This upright shaft turns a table of dye bottles and brings the wires down to its valves.

Heights are from its lower end.
- 0 to 12 mm: in the spindle's 8 mm socket. An M4 set screw bears at 4 mm, on a plane 3.5 mm from the axis.
- 174.4 to 179.9 mm: in a plain bush of 8.03 mm bore. The bush's lower face must be propped by a DIN 6799 clip, size 7, with up to 6 N on it.
- 180.5 to 195 mm: a gear with an 8.3 mm bore, which has a flat 3.65 mm from the axis on its set screw's side and is slid on from the top. Its M3 set screw bears at 184.5 mm, also 3.5 mm from the axis, on the same side.
- Above the gear: a hose of 7 mm bore is stretched on over 7 mm of length.

Six wires, 1.1 mm thick, must pass from top to bottom. Torque is 0.4 N m. The room is damp at times. Quantity: 100 a year.

Wires down the middle call for a tube. It is 304 stainless, 203 mm long, with a 5 mm bore; six 1.1 mm wires bundle to about 3.3 mm.

The tube is sawn, grooved, ground to 7.95 mm, milled, tumbled and blackened. Grinding gives 0.08 mm of clearance in the bush and 0.05 mm in the socket.

Two flats lie 3.5 mm from the axis, one over the lowest 12 mm and one over the top 23 mm. The set screws drive on them. They leave 1 mm of wall.

The clip's groove is 7 mm in diameter and 0.95 mm wide, and starts at 173.5 mm. The 0.9 mm clip then meets the bush at 174.4 mm. Here too the wall is 1 mm. The torque gives only 400 x 3.5 / 174 = 8 MPa there.

The top 8 mm stand clear of the gear for the hose, and a 0.5 mm chamfer helps it on.

The model, in CadQuery:

```python
"""Shaft."""

import cadquery as cq

SHEET = 3  # thickness of the product's floor; names in _Z are heights from its underside
BASE_H = 178
DECK_Z = SHEET + BASE_H
CARRIER_Z = DECK_Z + 1
SOCKET_DEPTH = 12
MOTOR_Z = 380.5
GEAR_FRONT = 15.5
GEAR_END = 30
FLAT = 0.5
SHAFT_D, SHAFT_GROUND, SHAFT_EDGE = 8, 7.95, 0.5  # the fits' size, and what the tube is ground to
SHAFT_BORE, SHAFT_STUB = 5, 8  # the valves' wires run inside; the stub above the gear takes the hose
SHAFT_FOOT_Z, SHAFT_TOP_Z = CARRIER_Z - SOCKET_DEPTH, MOTOR_Z - GEAR_FRONT + SHAFT_STUB
SHAFT_L, SHAFT_TOP_FLAT = SHAFT_TOP_Z - SHAFT_FOOT_Z, SHAFT_STUB + GEAR_END - GEAR_FRONT + 0.5
STEADY_T = 5
STEADY_Z = MOTOR_Z - GEAR_END - 0.1
BUSH_FLANGE_T = 1
ECLIP_T = 0.9
GROOVE_D = 7
GROOVE_W = 0.95
GROOVE_Z = STEADY_Z - STEADY_T - BUSH_FLANGE_T - ECLIP_T

shaft = (
    cq.Workplane("XY")
    .circle(SHAFT_GROUND / 2)
    .extrude(SHAFT_L)
    .faces(">Z")
    .edges()
    .chamfer(SHAFT_EDGE)
    .faces(">Z")
    .workplane()
    .hole(SHAFT_BORE)
)

groove = (
    cq.Workplane("XY", origin=(0, 0, GROOVE_Z - SHAFT_FOOT_Z))
    .circle(SHAFT_D / 2)
    .circle(GROOVE_D / 2)
    .extrude(GROOVE_W)
)
shaft = shaft.cut(groove)

for start, length in (0, SOCKET_DEPTH), (SHAFT_L - SHAFT_TOP_FLAT, SHAFT_TOP_FLAT):
    flat = cq.Workplane("XY", origin=(SHAFT_D / 2, 0, start)).box(
        2 * FLAT, SHAFT_D, length, centered=(True, True, False)
    )
    shaft = shaft.cut(flat)

result = shaft
```
